- Hangs a small range sensor under a robot's deck, where it watches the floor ahead for stairs.
- Datum: the centre of the sensor's front face; forward is the way this sensor looks, seen from above, 10 degrees off the robot's travel.
- Sensor: 30 wide, 14 long and 8 mm high, weighing 5 g. It looks forward and 16 degrees down over 45 degrees. Two M3 threads in its top, 5 mm deep, are 20 mm apart and 7 mm behind the front face.
- Deck: its level underside is 68.5 mm above the datum. Two M4 threads, 16 mm apart, lie 76 mm behind it.
- A lidar's level beam passes 7.5 mm below the datum and must stay free.
- Two sensors per robot, splayed 10 degrees left and right by the deck's holes. 2,400 a year, indoors, with vibration from driving.

The load is next to nothing; what counts is the angle. A strip of 2 mm DC01 with two bends links a level face to one that dips 16 degrees. It is laser-cut, bent on a brake and zinc plated.

The strip is 30 mm wide, like the sensor. A flange lies under the deck with two 4.5 mm holes, a web drops about 50 mm, and a 45 mm tab runs forward at the sensor's angle. The sensor hangs below the tab, so no metal stands in front of its eye, and the whole bracket stays above the lidar's beam.

An M3x6 screw passes the 2 mm tab and enters 4 mm of the 5 mm thread. The bracket is symmetrical, because the splay lies in the deck's holes, so one shape serves left and right.

The model, in CadQuery:

```python
"""Sensor bracket. Hangs a floor sensor under the deck. The origin lies on the ground, 135.5 mm below the brief's datum; forward is -y, and z points up."""

import math

import cadquery as cq

M3_CLEAR = 3.4
M4_CLEAR = 4.5
DECK_Z = 204
FLOOR_SENSOR = (30, 14, 8)
FLOOR_SENSOR_HOLES = 20
FLOOR_EYE_Z = 135.5
FLOOR_EYE_DIP = 16
SENSOR_BRACKET_TAB, SENSOR_BRACKET_END, SENSOR_BRACKET_BOLTS = (1, 46), 86, [(-8, 76), (8, 76)]
BRACKET_T = 2

FLOOR_EYE_AIM = cq.Location((0, 0, FLOOR_EYE_Z), (FLOOR_EYE_DIP, 0, 0))  # the sensor looks along -y from this origin
SENSOR_SEAT = FLOOR_EYE_AIM * cq.Location((0, FLOOR_SENSOR[1] / 2, FLOOR_SENSOR[2] / 2))


def pair(pitch):
    return [(-pitch / 2, 0), (pitch / 2, 0)]


def aimed(y, z):
    """The (y, z) place of a point given in the sensor's tilted frame."""
    return (FLOOR_EYE_AIM * cq.Location((0, y, z))).toTuple()[0][1:]


tip, knee = SENSOR_BRACKET_TAB
under = FLOOR_SENSOR[2] / 2
over = under + BRACKET_T
knee_y = aimed(knee, (under + over) / 2)[0]
mitre = BRACKET_T / 2 * math.tan(math.radians((90 - FLOOR_EYE_DIP) / 2))

# sharp corners of the two bends
knee_outer = aimed(knee + mitre, under)
knee_inner = aimed(knee - mitre, over)
deck_outer = (knee_y - BRACKET_T / 2, DECK_Z)
deck_inner = (knee_y + BRACKET_T / 2, DECK_Z - BRACKET_T)

bracket = (
    cq.Workplane("YZ")
    .polyline([
        aimed(tip, under),
        knee_outer,
        deck_inner,
        (SENSOR_BRACKET_END, DECK_Z - BRACKET_T),
        (SENSOR_BRACKET_END, DECK_Z),
        deck_outer,
        knee_inner,
        aimed(tip, over),
    ])
    .close()
    .extrude(FLOOR_SENSOR[0] / 2, both=True)
)
for corner, radius in [
    (knee_inner, BRACKET_T),
    (knee_outer, 2 * BRACKET_T),
    (deck_inner, BRACKET_T),
    (deck_outer, 2 * BRACKET_T),
]:
    bracket = bracket.edges(cq.selectors.NearestToPointSelector((0, *corner))).fillet(radius)

deck_holes = (
    cq.Workplane("XY", origin=(0, 0, DECK_Z - BRACKET_T))
    .pushPoints(SENSOR_BRACKET_BOLTS)
    .circle(M4_CLEAR / 2)
    .extrude(BRACKET_T)
)
sensor_holes = (
    cq.Workplane(cq.Plane(SENSOR_SEAT))
    .workplane(offset=-1)
    .pushPoints(pair(FLOOR_SENSOR_HOLES))
    .circle(M3_CLEAR / 2)
    .extrude(BRACKET_T + 2)
)

result = bracket.cut(deck_holes).cut(sensor_holes)
```
